This piece sits on the front end of one stator tooth, keeps the wire off the iron and holds the coil's end in shape. Measure from the motor's axis and from the stack's front face.

The tooth is 2.6 mm wide. Behind it is a dovetail notch with its floor at 17 mm radius, 2.6 mm wide there and 2.2 at 18. The coil lies between 11.1 and 15.6 mm radius. Over whatever it is wound on, it builds up 1.25 mm at its inner end and 2.45 at its outer end. Paper liners stand 1.5 mm out of the iron on both sides of the tooth. The next teeth are 30 degrees away, the housing's bore is 36 mm, and the rotor turns within 9.9 mm radius. There is 4.6 mm of room ahead of the stack.

The winding is fed from a mains drive, so the material must be flame-retardant. Everything is later cast in epoxy. Quantity: 600,000 a year, twelve to a motor.

The former has to stay on by itself while the wire pulls at it. A tongue 1.2 mm long slides into the dovetail notch, with 0.03 mm of play on each side. That keeps the former in line with the tooth, but a plain tongue wouldn't stay on by itself: nothing would grip, and it could slip off forward until the first turn of wire pulls it against the stack. So each flank of the tongue has a crush rib along it, 0.3 mm wide and 0.08 high, which slopes into the flank just short of the tip. That is 0.05 mm more than the play, so the tongue starts freely and then goes in with a light press.

Over the tooth lies a bridge 1.5 mm thick, level with the ends of the paper, so the wire passes from one to the other without a step. The coil then reaches 1.5 + 2.45 = 3.95 mm at its outer end and 2.75 at its inner end. The outer wall is 4 mm high and the inner lip 3.2, so both hold the last layer. The lip is 0.8 mm thick and starts at 10.2 mm radius, 0.3 mm clear of the rotor.

The base stops 0.2 mm short of the middle of each slot, so neighbours don't touch when the ring is complete. I mould it in flame-retardant PBT with 30% glass, which is stiff in thin walls and stands the heat. Wall and lip taper slightly to leave the mould.

The model, in CadQuery:

```python
"""Front coil former."""

import math
import cadquery as cq

SLOTS = 12
STATOR_D = 36
TOOTH_W = 2.6
SHOE_BACK = 11
YOKE_FACE = 15.7
HALF_SLOT = 180 / SLOTS
NOTCH_FLOOR, NOTCH_FLOOR_W, NOTCH_MOUTH_W = 17, 2.6, 2.2  # a dovetail behind each tooth takes its formers, and the winder's gripper
FORMER_D = 35
FORMER_T = 1.5
FORMER_GAP = 0.4
FORMER_WALL_W = 5.6
FORMER_H = 4
FORMER_LIP_W, FORMER_LIP_T, FORMER_LIP_H, TONGUE_T, TONGUE_L = 4.4, 0.8, 3.2, 0.85, 1.2
CRUSH_RIB_W, CRUSH_RIB_H = 0.3, 0.08  # on each flank of the tongue; 0.05 more than its play, so that the former stays on


def rise(run, angle):
    return run * math.tan(math.radians(angle))


def dovetail(to, play=0.0):
    """Corners of the notch behind the tooth along +X, from its floor out to that distance from the axis."""
    slope = (NOTCH_FLOOR_W - NOTCH_MOUTH_W) / (STATOR_D - 2 * NOTCH_FLOOR)
    half = [(u, NOTCH_FLOOR_W / 2 - play - slope * (u - NOTCH_FLOOR)) for u in (NOTCH_FLOOR + play, to)]
    return [*((u, -v) for u, v in half), *half[::-1]]


def short_of_slot_middle(u, distance):
    """The point beside the tooth along +X that lies so far from the middle of the slot."""
    return (u, rise(u, HALF_SLOT) - distance / math.cos(math.radians(HALF_SLOT)))


def back(z, inner, outer):
    """Outline at height z from the yoke's face out to the former's rim, with its corners on the +Y side given."""
    return (
        cq.Workplane("XY", origin=(0, 0, z))
        .moveTo(inner[0], -inner[1])
        .lineTo(outer[0], -outer[1])
        .threePointArc((FORMER_D / 2, 0), outer)
        .lineTo(*inner)
        .close()
    )


def crush_rib(start, end):
    """The rib on the tongue's flank between two corners, from the stack's face; it slopes into the flank short of the tip."""
    (u0, v0), (u1, v1) = start, end
    across = cq.Plane(
        origin=((u0 + u1) / 2, (v0 + v1) / 2, 0),
        xDir=(v1 - v0, u0 - u1, 0),
        normal=(u1 - u0, v1 - v0, 0),
    )
    return (
        cq.Workplane(across)
        .polyline([(-CRUSH_RIB_H, 0), (CRUSH_RIB_H, 0), (CRUSH_RIB_H, TONGUE_L - 0.4), (-CRUSH_RIB_H, TONGUE_L - 0.1)])
        .close()
        .extrude(CRUSH_RIB_W / 2, both=True)
    )


def coil_former():
    """Covers the end of the tooth along +X, with a wall outside the coil, a lip inside it, and a tongue in the dovetail."""
    rim = FORMER_D / 2
    rim_angle = math.radians(HALF_SLOT) - math.asin(FORMER_GAP / 2 / rim)
    base = back(
        0,
        short_of_slot_middle(YOKE_FACE, FORMER_GAP / 2),
        (rim * math.cos(rim_angle), rim * math.sin(rim_angle)),
    ).extrude(FORMER_T)

    half_wall = FORMER_WALL_W / 2
    wall = back(
        FORMER_T,
        (YOKE_FACE, half_wall),
        (math.sqrt(rim**2 - half_wall**2), half_wall),
    ).extrude(FORMER_H - FORMER_T, taper=1)

    tooth_cover = (
        cq.Workplane("XY")
        .center((SHOE_BACK + YOKE_FACE) / 2, 0)
        .rect(YOKE_FACE - SHOE_BACK + 0.6, TOOTH_W)
        .extrude(FORMER_T)
    )

    corners = dovetail(NOTCH_FLOOR + TONGUE_T, 0.03)
    outline = cq.Sketch().polygon([*corners, corners[0]]).vertices().fillet(0.25)
    tongue = (
        cq.Workplane("XY", origin=(0, 0, -TONGUE_L))
        .placeSketch(outline)
        .extrude(TONGUE_L + FORMER_T)
    )

    lip = (
        cq.Workplane("XY")
        .center(SHOE_BACK - FORMER_LIP_T / 2, 0)
        .rect(FORMER_LIP_T, FORMER_LIP_W)
        .extrude(FORMER_LIP_H, taper=0.6)
    )

    former = base.union(wall).union(tooth_cover).union(tongue)
    for start, end in (corners[:2], corners[2:]):
        former = former.union(crush_rib(start, end))
    return former.union(lip)


result = coil_former()
```
